Cool a 45 W processor on an upright board, 10,000 a year. The air reaches it at up to 45 °C, about 2.5 l/s, flowing along x. The contact face should stay below 90 °C.

Datum: the middle of the contact face; x along the air, y across it, z away from the board.

- Processor: 37.5 mm square, with a thermal pad 33.5 mm square.
- Four shoulder screws at x ±26, y ±27: shoulder 4 mm, head 7 mm across, underside of the head at z 14.8. Each has a spring 6.6 mm across, 11.9 long when free, 12.5 N/mm, and should press with 20 to 30 N. The screws are driven from the +z side with the cooler in place.
- An air duct surrounds the cooler: inside it is 123 mm wide from z 14 upward, and its roof is at z 46.
- Free room along x is 100 mm, and across y below the duct 135 mm.

The section is the same all along the air's path, so an aluminium extrusion suits it: 6063-T6, sawn to 76 mm, drilled and black anodised.

The base is 5 mm thick. It leaves each spring 14.8 - 5 = 9.8 mm, a squeeze of 2.1 mm, and so 26 N.

Fins 40 mm high end at z 45, 1 mm below the duct's roof. They taper from 1.8 to 1.1 mm and stand at a pitch of 5.4 mm. Two are left out at y ±27. This opens lanes 9 mm wide at the root, through which springs and screw heads pass.

The 21 fins have 21 x 2 x 40 x 76 mm = 0.128 m² of surface. At an assumed 15 W/m²K they run 45 / (15 x 0.128) = 23 K above the air, which itself warms by 15 K. That makes about 83 °C, before the spread through the base, so the margin must be tested.

The base is 128 mm wide, and the fins span 121 mm inside the duct.

CAD program (FreeCAD, mm):

```python
"""Heat sink. Extruded along x, with two lanes free of fins for the screws"""

import FreeCAD as App
import Part
from FreeCAD import Vector

SINK_L, SINK_W, SINK_BASE, FIN_H, FINS, FIN_PITCH = 76, 128, 5, 40, 23, 5.4
SINK_HOLES = [(y, z) for y in (-26, 26) for z in (-5 * FIN_PITCH, 5 * FIN_PITCH)]  # close to the chip, so the board stays flat

lanes = [z for _, z in SINK_HOLES]
profile = [(-SINK_W / 2, 0), (-SINK_W / 2, SINK_BASE)]
for k in range(FINS):
    z = (k - FINS // 2) * FIN_PITCH
    if z not in lanes:
        profile += [
            (z - 0.9, SINK_BASE),
            (z - 0.55, SINK_BASE + FIN_H),
            (z + 0.55, SINK_BASE + FIN_H),
            (z + 0.9, SINK_BASE),
        ]
profile += [(SINK_W / 2, SINK_BASE), (SINK_W / 2, 0)]

points = [Vector(-SINK_L / 2, u, v) for u, v in profile]
sink = Part.Face(Part.makePolygon(points + points[:1])).extrude(Vector(SINK_L, 0, 0))
holes = [Part.makeCylinder(4.5 / 2, SINK_BASE + 2, Vector(u, v, -1)) for u, v in SINK_HOLES]

result = sink.cut(holes)
Part.show(result)
```
